Three thin cables hang in a loop beside a lift with 60 mm of travel, and the loop's fixed end needs a support. The cables are gripped by a plastic clamp, 40 mm long, with two M3 screws 30 mm apart on a level line. With the clamp's middle as datum, the support hangs from the underside of a 3 mm sheet tray, 5 mm above, by two M4 screws from above, 25 and 47 mm to one side. They stand 5 mm behind the clamp's mounting face. The tray's edge is 13 mm from the datum on that same side, so most of the clamp hangs in the open beside it. Cable weight and stiffness come to some 20 N at most. Make 300 a year.

A piece of 10 mm square aluminium bar does the whole job, sawn to 75 mm. Its section follows from the positions given: half of 10 mm puts the clamp 5 mm below the tray and 5 mm ahead of the screws, so both sets of holes lie on the bar's centrelines and no face needs milling.

The bar starts 20 mm beyond the clamp's middle, which backs the clamp along its full length, and runs under the tray past the second screw. It overhangs the tray's edge by 33 mm; 20 N out there bends a 10 mm bar by nothing worth counting. Two M4 threads go down through it and two M3 threads through its face, all right through, so a jig and a drill press finish it. The nearest pair of threads lies 10 mm apart along the bar, so they don't meet.

The model, in OpenSCAD:

```openscad
// Cable arm. Reaches out from under the drive tray, and carries the fixed end of the cables' loop.
//
// The bar runs along z from its free end, and y is up; the clamp lies on the face toward -x, with its middle at z = 20.

$fn = 96;

SADDLE = [40, 9, 11];
SADDLE_HOLES = 30;
CABLE_ARM_W = 10;
CABLE_ARM_L = 75;
CABLE_ARM_HOLES = [45, 67];
ARM_FACE_HOLES = [for (side = [-1, 1]) SADDLE[0] / 2 + side * SADDLE_HOLES / 2];
eps = 0.01;

// A hole through the bar, along z and centred on the origin.
module bore(diameter) {
    cylinder(d = diameter, h = CABLE_ARM_W + 2 * eps, center = true);
}

difference() {
    translate([-CABLE_ARM_W / 2, -CABLE_ARM_W / 2, 0])
        cube([CABLE_ARM_W, CABLE_ARM_W, CABLE_ARM_L]);

    for (along = CABLE_ARM_HOLES)
        translate([0, 0, along])
            rotate([-90, 0, 0])
                bore(4);

    for (along = ARM_FACE_HOLES)
        translate([0, 0, along])
            rotate([0, -90, 0])
                bore(3);
}
```
